- 90 a year: the gripping end of a toe that is dragged inward over rough rock until it catches.
- Datum: the upper edge of the toe's seat. The seat is 20 wide and slopes 30 degrees down and outward for 7 mm, below a shoulder. One 2.2 mm screw stands 4 from that edge.
- The foot's sole is 12.5 below the datum. The points must reach 4 to 6 mm below it and face inward and down at about 45 degrees.
- Pits in the rock differ in depth. The toe needs several points, each giving by itself, 0.1 to 0.2 mm for each newton of drag.
- Often only one point catches. It then bears the toe's whole load: 18 N outward and 6 N downward.
- Dry grit. The points wear and must be replaceable.

Points that give separately suggest a comb of leaf springs. Hard 301 strip, 0.61 mm thick, is cut by laser into five fingers of 3.2 mm with 0.8 mm gaps. One stroke of the brake bends all five, and one pass of a grinding wheel sharpens them.

The fingers run 15 mm beyond the seat, then turn through 105 degrees. With the seat's 30, that points them inward and down at 45 degrees, 4.7 mm below the sole. The inside radius is 2.5 mm, four times the thickness, because hard strip cracks in a tight bend.

At the root, one finger on its own carries 18 N x 13.7 mm less 6 N x 11.3 mm, or 179 N mm. Its section modulus is 0.198 mm³, so the stress is about 900 MPa. Only hard spring strip stands that, and its life is still to be tested. The roots have 0.3 mm radii to ease the corners. Each finger gives about 0.15 mm a newton.

The 7 mm back lies against the shoulder, which keeps it square on its single screw.

The model, in FreeCAD:

```python
"""Hook comb."""

import math
import FreeCAD as App
import Part
from FreeCAD import Vector

SMALL_FREE = 2.5
HOOKS, HOOK_W, HOOK_PITCH, HOOK_T, HOOK_BEND_R, HOOK_ANGLE = 5, 3.2, 4, 0.61, 2.5, 105
HOOK_ROOT = 7
HOOK_SHANK = 22
HOOK_SCREW = 4
HOOK_LEG, HOOK_POINT, HOOK_TIP, HOOK_BEVEL, HOOK_ROOT_R = 3.2, 3, 0.1, 20, 0.3
Y_AXIS = Vector(0, 1, 0)


def mirrored(half):
    """An outline from its +y half, listed from left to right."""
    return [(x, -y) for x, y in half] + half[::-1]


def polygon(points):
    """A flat face with these corners."""
    return Part.Face(Part.makePolygon(points + points[:1]))


HOOK_BENT = (App.Placement(Vector(HOOK_SHANK, 0, -HOOK_BEND_R), App.Rotation(Y_AXIS, HOOK_ANGLE))
             * App.Placement(Vector(0, 0, HOOK_BEND_R), App.Rotation()))  # on the comb; x runs down the points
HOOK_Y = [(k - (HOOKS - 1) / 2) * HOOK_PITCH for k in range(HOOKS)]
HOOK_COMB_W = HOOK_Y[-1] * 2 + HOOK_W


def round_roots(comb):
    """Rounds the inside corners where the fingers leave the comb's back."""
    edges = [e for e in comb.Edges
             if math.isclose(e.CenterOfMass.x, HOOK_ROOT, abs_tol=1e-5)
             and abs(e.CenterOfMass.y) < HOOK_Y[-1]
             and math.isclose(e.BoundBox.ZLength, HOOK_T, abs_tol=1e-3)]
    return comb.makeFillet(HOOK_ROOT_R, edges)


def make_hook_comb():
    """Five spring fingers, each free to find its own pit, and ground to a point from behind; z = 0 lies on the toe."""
    back = Part.makeBox(HOOK_ROOT, HOOK_COMB_W, HOOK_T, Vector(0, -HOOK_COMB_W / 2, 0))
    fingers = [Part.makeBox(HOOK_SHANK, HOOK_W, HOOK_T, Vector(0, y - HOOK_W / 2, 0)) for y in HOOK_Y]
    comb = round_roots(back.multiFuse(fingers).removeSplitter())
    comb = comb.cut(Part.makeCylinder(SMALL_FREE / 2, HOOK_T + 2, Vector(HOOK_SCREW, 0, -1)))

    outline = mirrored([(0, HOOK_W / 2), (HOOK_LEG - HOOK_POINT, HOOK_W / 2), (HOOK_LEG, HOOK_TIP / 2)])
    hooks = []
    for y in HOOK_Y:
        end = polygon([
            Vector(HOOK_SHANK, y - HOOK_W / 2, 0),
            Vector(HOOK_SHANK, y + HOOK_W / 2, 0),
            Vector(HOOK_SHANK, y + HOOK_W / 2, HOOK_T),
            Vector(HOOK_SHANK, y - HOOK_W / 2, HOOK_T),
        ])
        hooks.append(end.revolve(Vector(HOOK_SHANK, 0, -HOOK_BEND_R), Y_AXIS, HOOK_ANGLE))
        point = polygon([Vector(px, y + py, 0) for px, py in outline]).extrude(Vector(0, 0, HOOK_T))
        hooks.append(point.transformed(HOOK_BENT.toMatrix()))
    comb = comb.multiFuse(hooks).removeSplitter()

    bevel = Part.makeBox(HOOK_LEG, HOOK_COMB_W + 1, 2 * HOOK_T, Vector(-HOOK_LEG / 2, -(HOOK_COMB_W + 1) / 2, 0))
    at = HOOK_BENT * App.Placement(Vector(HOOK_LEG, 0, 0), App.Rotation(Y_AXIS, HOOK_BEVEL))
    return comb.cut(bevel.transformed(at.toMatrix())).removeSplitter()


result = make_hook_comb()
Part.show(result)
```
